- Sets the highest liquid level in the basin of a mist maker. Pulled out by hand, it lets the basin drain.
- Datum: the basin's floor, on the drain's axis.
- Drain: a smooth socket 16 mm across and 12 mm deep, with a 9.5 mm bore below it.
- Levels above the floor: 32 mm is normal, with waves when the robot starts hard. At 42 mm the liquid closes an air pipe, which stops the feed; this must happen before anything runs over. At 61 mm it would enter the blower's duct.
- Room: the nearest wall is 17 mm from the axis, and the tank's underside is 68 mm above the floor.
- It must not leak at its foot while in place, and must come out without tools.
- Water-based disinfectant, always wet.
- 200 a year.

The rim's height is the real decision. It must lie between 42 and 61 mm, so I put it at 52 mm: 10 mm after the feed has stopped and 9 mm before the blower floods. That also leaves 20 mm above the normal level for waves.

The pipe is turned from HDPE, which the disinfectant doesn't attack, and a lathe finishes it without tooling. Its 11 mm bore is wider than the 9.5 mm drain below, so the pipe never throttles the flow. The body is 20 mm across, easy to grip, and its shoulder stands on the floor and fixes the height.

Below the shoulder an 11 mm long spigot, 15.7 mm across, slides into the socket. A groove of 13.5 mm diameter holds a 13 x 1.5 mm O-ring, squeezed by about a sixth (1.25 mm of room for 1.5 mm of cord). It seals, holds the pipe by friction and lets go at a pull.

The part in CadQuery (millimetres):

```python
"""Overflow pipe. Stands in the drain and keeps the liquid under the mouth of the blower's duct; pulled out, it lets the basin drain."""

import cadquery as cq

DRAIN_SOCKET = (16, 12)
OVERFLOW_D = 20
OVERFLOW_BORE = 11
OVERFLOW_H = 52

# The half section of a round piece, from (radius, z).
OVERFLOW = [(OVERFLOW_BORE / 2, 1 - DRAIN_SOCKET[1]),
            *[(DRAIN_SOCKET[0] / 2 - inset, z) for inset, z in ((0.8, 1 - DRAIN_SOCKET[1]), (0.15, 2 - DRAIN_SOCKET[1]), (0.15, -7), (1.25, -7), (1.25, -5), (0.15, -5), (0.15, 0))],
            (OVERFLOW_D / 2, 0), (OVERFLOW_D / 2, OVERFLOW_H), (OVERFLOW_BORE / 2, OVERFLOW_H)]

result = cq.Workplane("XZ").polyline(OVERFLOW).close().revolve(360, (0, 0, 0), (0, 1, 0))
```
